- Cabin-side wall of an air shower's right cabinet, 980 mm long and 2,148 mm high.
- Datum: mid-length, foot. Two service covers close openings 800 mm wide, at heights 43–483 and 553–1,793 mm. They lap 30 mm and have M5 screws 15 mm outside the openings.
- Door leaves slide past both ends, 525 mm from the middle. The gap must stay under 8 mm, against fingers. Floor guides reach up to 24 mm; door tracks cross from 2,008 mm up.
- Brush strip against the leaf, 7 mm wide, glued to each end of the wall: heights 28 to 1,951 mm.
- Light-curtain beams, 16 per end: 506 mm out, heights 258 to 1,758 mm.
- Air pipe, bore 111.3 mm: middle, height 2,015 mm.
- Cable grommets for 20 mm holes: ±455 mm, height 2,108 mm.
- Stop and open buttons for 22.3 mm holes: 450 mm toward the entry, heights 1,508 and 1,408 mm.
- Shoulder push 300 N; wiped with isopropanol.
- 200 a year.

Nearly everything on this wall is an opening that must line up with something else. One sheet of 1.2 mm 304, laser cut in one setting and then folded, keeps them all in register. At 200 a year a press tool would not pay.

**Ends:** the sheet runs on to 520 mm from the middle, 5 mm from the leaves. Its edges turn back 18 mm into the door pocket, so a smooth bend faces the leaf instead of a cut edge, and the long edge is stiff. The return starts 2 mm above the floor guide. Below it the sheet stops at 515 mm, 10 mm from the leaf; there the guide, close behind the sheet, fills the gap. Above 2,003 mm the sheet narrows to 980 mm to let the track pass.

**Covers:** a 70 mm band between the openings takes the laps of both covers with 10 mm between them. The 22 screw places are 7.1 mm holes for pressed-in standoffs, because 1.2 mm is too thin for an M5 thread.

**Buttons:** at 450 mm they lie outside the covers, which end at 430 mm, so a cover comes off without disturbing their wiring.

CAD program (CadQuery, mm):

```python
"""Button frame. The right cabinet's inner frame, which takes the stop button and the open button.

x runs toward the exit, y up, and z from the cabin into the cabinet. The origin lies at mid-length and mid-height, 1074 above the wall's foot.
The heights below count from the ground, where the wall's foot is at 142.
"""

import cadquery as cq

BODY_H = 2250
LEG_H = 90
TUBE, TUBE_R = 50, 4  # square tube of the base and of the top frame
SKIN, PLATE = 1.2, 2  # sheet thicknesses
BASE_Z, ROOF_Z = LEG_H + TUBE, LEG_H + BODY_H
FLOOR_Z = BASE_Z + PLATE
EAVES_Z = ROOF_Z - TUBE
WALL_Z = (EAVES_Z + FLOOR_Z) / 2
TALL_BEND_R = TUBE_R - SKIN  # full-height panels are as round as the tubes beside them
CABINET_L = 980
END_Y = -CABINET_L / 2
DOOR_LIP = 30
DOOR_LIP_TOP = 2145
LIP_RETURN, LIP_RETURN_Z, LIP_BACKING = 18, 168, 25  # above the floor guide the lip turns into the pocket and carries a brush
WINDOW_L, COVER_LAP = 800, 30  # service openings
FAN_WINDOW = (185, 625)
CHAMBER_WINDOW = (695, 1935)
STANDOFF_D = 7.1
RISER_D = 114.3
RISER_Z = 2157
ROUND_WALL = 1.5  # of the air pipe
GLAND_D = 20
CURTAIN_Z = 1150
BEAMS, BEAM_PITCH, BEAM_D, BEAM_OUT = 16, 100, 8, 16
STOP_BUTTON_YZ = (-450, 1650)
STOP_BUTTON_HOLE = 22.3
OPEN_BUTTON_Z = 1550
BOTH = (1, -1)


def border(z, w, h, across, high):
    """Places evenly spaced round a rectangle."""
    return [(w * (i / (across - 1) - 0.5), z + h * (j / (high - 1) - 0.5))
            for i in range(across) for j in range(high) if i in (0, across - 1) or j in (0, high - 1)]


def span(window):
    return window[1] - window[0]


def middle(window):
    return (window[0] + window[1]) / 2


# places on the wall are (y, z) in the cabinet
STOP_BUTTON = STOP_BUTTON_YZ
OPEN_BUTTON = (STOP_BUTTON_YZ[0], OPEN_BUTTON_Z)
BEAM_PORTS = [(s * (END_Y - BEAM_OUT), CURTAIN_Z + (k - (BEAMS - 1) / 2) * BEAM_PITCH) for s in BOTH for k in range(BEAMS)]
CROSS_Y = 455  # power cables pass the wall so far toward the entry, signal cables so far toward the exit
CROSS_GROMMETS = [(s * CROSS_Y, 2250) for s in BOTH]
FAN_COVER_SCREWS = border(middle(FAN_WINDOW), WINDOW_L + COVER_LAP, span(FAN_WINDOW) + COVER_LAP, 3, 3)
PANEL_SCREWS = border(middle(CHAMBER_WINDOW), WINDOW_L + COVER_LAP, span(CHAMBER_WINDOW) + COVER_LAP, 3, 6)


def channel(t, w, h, r, window):
    """A folded channel, open toward +z, with inside radius r, between the two heights in window."""
    x, bend = w / 2, r + t
    return (
        cq.Workplane("XZ", origin=(0, middle(window) - WALL_Z, 0))
        .moveTo(-x, h)
        .lineTo(-x, bend)
        .tangentArcPoint((-x + bend, 0), relative=False)
        .lineTo(x - bend, 0)
        .tangentArcPoint((x, bend), relative=False)
        .lineTo(x, h)
        .lineTo(x - t, h)
        .lineTo(x - t, bend)
        .tangentArcPoint((x - bend, t), relative=False)
        .lineTo(-x + bend, t)
        .tangentArcPoint((-x + t, bend), relative=False)
        .lineTo(-x + t, h)
        .close()
        .extrude(span(window) / 2, both=True)
    )


def make_inner_frame():
    lip, end = CABINET_L / 2 + LIP_BACKING, CABINET_L / 2
    edge = [(lip, FLOOR_Z), (lip, DOOR_LIP_TOP), (end, DOOR_LIP_TOP), (end, EAVES_Z)]
    returned = (LIP_RETURN_Z, DOOR_LIP_TOP)
    frame = (
        cq.Workplane("XY", origin=(0, -WALL_Z, 0))
        .polyline(edge + [(-y, z) for y, z in edge[::-1]])
        .close()
        .extrude(SKIN)
        .union(channel(SKIN, CABINET_L + 2 * DOOR_LIP, LIP_RETURN, TALL_BEND_R, returned))
    )
    for window in (FAN_WINDOW, CHAMBER_WINDOW):
        frame = frame.pushPoints([(0, middle(window))]).rect(WINDOW_L, span(window)).cutBlind(SKIN)
    return (
        frame
        .pushPoints(FAN_COVER_SCREWS + PANEL_SCREWS).circle(STANDOFF_D / 2).cutBlind(SKIN)
        .pushPoints([(0, RISER_Z)]).circle(RISER_D / 2 - ROUND_WALL).cutBlind(SKIN)
        .pushPoints(CROSS_GROMMETS).circle(GLAND_D / 2).cutBlind(SKIN)
        .pushPoints(BEAM_PORTS).circle(BEAM_D / 2).cutBlind(SKIN)
    )


result = (
    make_inner_frame()
    .pushPoints([STOP_BUTTON, OPEN_BUTTON])
    .circle(STOP_BUTTON_HOLE / 2)
    .cutBlind(SKIN)
)
```
